A 2.7 kg laptop has to stay put on top of a moving orchard vehicle, on a tray that bridges two 40 mm wide slotted runners, 420 mm apart between centrelines; two trays are made a year. The laptop is 364 x 250 mm, its middle lies 37 mm to the left of the runners' midline, and it stands on four feet, 16 mm across and 5 mm high, at 280 x 190 mm; it draws air from below and partly covers the left runner. A pin with an M6 stud is screwed down through the tray into the right runner, near the rear, and a person may lean on the tray with 300 N.

Sinking the laptop's feet into holes holds it without clamps. The feet are 5 mm high, so a 6 mm plate swallows them and the laptop lies on its base. The four holes are 17 mm wide, which leaves 0.5 mm round each foot.

The plate is 6061-T6, cut by laser to 460 x 300 mm and left bare. It covers both runners to their outer edges. Four M6 screws hold it, countersunk because the laptop lies over part of one runner. A plain 6.6 mm hole takes the pin's stud.

Two windows of 110 x 130 mm let air reach the laptop from below. They leave 170 mm of plate width. A 300 N hand in the middle of the 380 mm span bends that section with 25.5 N m at the windows' edges, or 25 MPa, far below yield. At least 21 mm of plate remains between the windows and the foot holes.

CAD program (OpenSCAD, mm):

```openscad
// Laptop tray. The vehicle's front faces -y, so its right side lies at -x; the solid's origin is the middle of the tray's underside.

$fn = 96;
eps = 0.01;

P = 40;
CLEAR = 6.6;  // M6
DECK_RAIL_X = [-430, -10];
SLED_W = DECK_RAIL_X[1] - DECK_RAIL_X[0] + P;
SLED_X = (DECK_RAIL_X[0] + DECK_RAIL_X[1]) / 2;
FOOT_T = 6;
TRAY_SCREWS = [for (x = DECK_RAIL_X, y = [290, 455]) [x, y]];
PINS = [[-10, 48], [-430, 490]];
TRAY_Y = [255, 555];
LAPTOP = [364, 250, 34];
LAPTOP_AT = [-183, 300];
LAPTOP_FOOT = [16, 5];  // its feet stand in holes of the tray
LAPTOP_FIX = [140, 95];

function corners(x, y, centre = [0, 0]) =
    [for (i = [-1, 1], j = [-1, 1]) centre + [i * x, j * y]];

function shifted(points, origin) = [for (p = points) p - origin];

LAPTOP_FEET = corners(LAPTOP_FIX[0], LAPTOP_FIX[1], [0, LAPTOP[1] / 2]);
TRAY_AT = [SLED_X, (TRAY_Y[0] + TRAY_Y[1]) / 2];

// A rectangle with corner radius r, extruded from z0 to z1.
module slab(length, width, z0, z1, r) {
    translate([0, 0, z0])
        linear_extrude(z1 - z0)
            offset(r)
                square([length - 2 * r, width - 2 * r], center = true);
}

module holes(d, z0, z1, points) {
    for (p = points)
        translate([p[0], p[1], z0 - eps])
            cylinder(d = d, h = z1 - z0 + 2 * eps);
}

// Seats for ISO 10642 heads in the face at z.
module countersinks(d, z, points) {
    r = 1.125 * d;
    for (p = points)
        translate([p[0], p[1], z - r])
            cylinder(r1 = 0, r2 = r + eps, h = r + eps);
}

difference() {
    slab(SLED_W, TRAY_Y[1] - TRAY_Y[0], 0, FOOT_T, 8);
    holes(CLEAR, 0, FOOT_T, shifted(concat(TRAY_SCREWS, [PINS[1]]), TRAY_AT));
    countersinks(6, FOOT_T, shifted(TRAY_SCREWS, TRAY_AT));
    holes(LAPTOP_FOOT[0] + 1, 0, FOOT_T, shifted(LAPTOP_FEET, TRAY_AT - LAPTOP_AT));
    for (x = [-75, 75])  // lets the laptop breathe
        translate([x, 20, 0])
            slab(110, 130, -eps, FOOT_T + eps, 12);
}
```
